- Carries the moving end of a cable chain along with the saddle of a measuring machine.
- Datum: the top edge of the saddle's vertical side face, at the arm's middle. The face is 28 mm high and has two M5 threads, 28 mm apart and 14 mm below the datum.
- Chain end: its flat underside lies 204 mm below the datum. Two M4 threads open downward there, 16 mm apart along the travel and 12 mm inward of the side face.
- Room: fixed brackets pass 9 mm outside the side face. Other fixed parts reach up to 220 mm below the datum.
- Load: 20 N from chain and cables, along the travel either way or downward.
- Speed 300 mm/s, in a closed, dry housing.
- 20 a year.

The chain end hangs far below the saddle and slightly inward, which suits an L of sheet: a long upright on the saddle's side face and a short shelf turned in under the chain. It is laser-cut from 1.9 mm steel, folded once and zinc plated.

The upright is 50 mm wide. Pulled along the travel with 20 N about 190 mm below its screws, it bends edgewise, with 3,800 N mm / 630 mm³ = 6 MPa beside the screw holes. Downward load on the shelf is just as harmless.

The shelf reaches 20 mm inward, 8 mm past its holes, and the chain end stands on it, screwed from below. With 1.9 mm of sheet and a button head of 2.75 mm, the arm stands out 4.7 mm from the saddle, inside the 9 mm allowed.

The part in CadQuery (millimetres):

```python
"""Y cable arm."""

import cadquery as cq

SIDES = (-1, 1)
CLEAR = {3: 3.4, 4: 4.5, 5: 5.5, 6: 6.6, 8: 9, 10: 11, 12: 13.5}
HOUSING_T = 1.9
TABLE_T = 350
TABLE_Z = 650
SLAB_Z = TABLE_Z - TABLE_T
GUIDE_Y = 1540
GUIDE_Z = 536
CHAIN_W = 50
SADDLE_W = 316
SADDLE_T = 28
SADDLE_GAP = 36
SADDLE_TOP = GUIDE_Z + SADDLE_GAP + SADDLE_T
Y_ARM_Y = GUIDE_Y + SADDLE_W / 2
Y_CHAIN_Y = 1650
Y_CHAIN_R = 48
Y_DRIVER_SCREWS = [(s * 8, Y_CHAIN_Y + CHAIN_W / 2 + 11 - Y_ARM_Y) for s in SIDES]
Y_ARM_W, Y_ARM_H, Y_ARM_SHELF = 50, SADDLE_TOP - SLAB_Z - 2 * Y_CHAIN_R + HOUSING_T, 20
Y_ARM_SCREWS = [(s * 14, -SADDLE_T / 2) for s in SIDES]

section = [
    (-Y_ARM_SHELF, -Y_ARM_H),
    (HOUSING_T, -Y_ARM_H),
    (HOUSING_T, 0),
    (0, 0),
    (0, HOUSING_T - Y_ARM_H),
    (-Y_ARM_SHELF, HOUSING_T - Y_ARM_H),
]

part = (
    cq.Workplane("YZ")
    .polyline(section)
    .close()
    .extrude(Y_ARM_W / 2, both=True)
    .edges(cq.selectors.NearestToPointSelector((0, 0, HOUSING_T - Y_ARM_H)))
    .fillet(HOUSING_T)
    .edges("|X and >Y and <Z")
    .fillet(2 * HOUSING_T)
)

arm_holes = (
    cq.Workplane("XZ", origin=(0, HOUSING_T, 0))
    .pushPoints(Y_ARM_SCREWS)
    .circle(CLEAR[5] / 2)
    .extrude(HOUSING_T)
)
driver_holes = (
    cq.Workplane("XY", origin=(0, 0, -Y_ARM_H))
    .pushPoints(Y_DRIVER_SCREWS)
    .circle(CLEAR[4] / 2)
    .extrude(HOUSING_T)
)

result = part.cut(arm_holes).cut(driver_holes)
```
